Both fine-focus knobs of a classroom microscope are held on their shaft by a nut at the bottom of a round recess. This part closes the recess and hides the nut.

- It rests on a ledge 1.5 mm below the knob's rim. The opening is 24.4 mm across at the ledge and 24.6 mm at the rim; inside the ledge it is 23.0 mm.
- The shaft's end stays 2 mm below the ledge.
- The edge must not stand above the knob's rim, where fingers turn it. The middle may rise up to 1 mm above the rim.
- The knob is black ABS, and the cap should match it.
- It stays on for the life of the instrument and carries no working load.
- Indoors, 5 to 35 °C, wiped with 70% ethanol.
- Each microscope has two: 10,000 a year.

This is a cover without load, so a plain disc will do. I mould it in black ABS, the knob's own material, so colour and surface match and one adhesive suits both sides.

The disc is 24.2 mm across, which leaves 0.1 mm all round at the ledge. It drops in without force, and the gap stays narrow. It overlaps the ledge by 0.6 mm, and there it is glued. Clips would need undercuts in the mould, for a cap that never has to come off.

The edge is 1.3 mm thick and so ends 0.2 mm below the knob's rim, where a finger cannot catch it. From there the face rises in a shallow crown to 1.8 mm. The underside is flat, since the shaft's end is 2 mm away. The edge narrows by 0.1 mm in diameter toward the crown, which lets the disc leave the mould.

The part in build123d (millimetres):

```python
"""Knob cap."""

from build123d import *

def outline(points):
    """A face from corners (x, y), arcs (x, y on the way, x, y at the end) and tangent arcs (any label, x, y at the end)."""
    edges = []
    for a, b in zip(points, [*points[1:], points[0]]):
        if len(b) == 4:
            edges.append(Edge.make_three_point_arc(a[-2:], b[:2], b[2:]))
        elif len(b) == 3:
            edges.append(Edge.make_tangent_arc(a[-2:], edges[-1] % 1, b[1:]))
        elif a[-2:] != b:
            edges.append(Edge.make_line(a[-2:], b))
    face = Face(Wire(edges))
    return face if face.normal_at().Z > 0 else -face


points = [(0, 0), (12.1, 0), (12.05, 1.3), (7, 1.65, 2, 1.8), (0, 1.8)]

with BuildPart() as part:
    revolve(Plane.XZ * outline(points), Axis.Z)

result = part.part
```
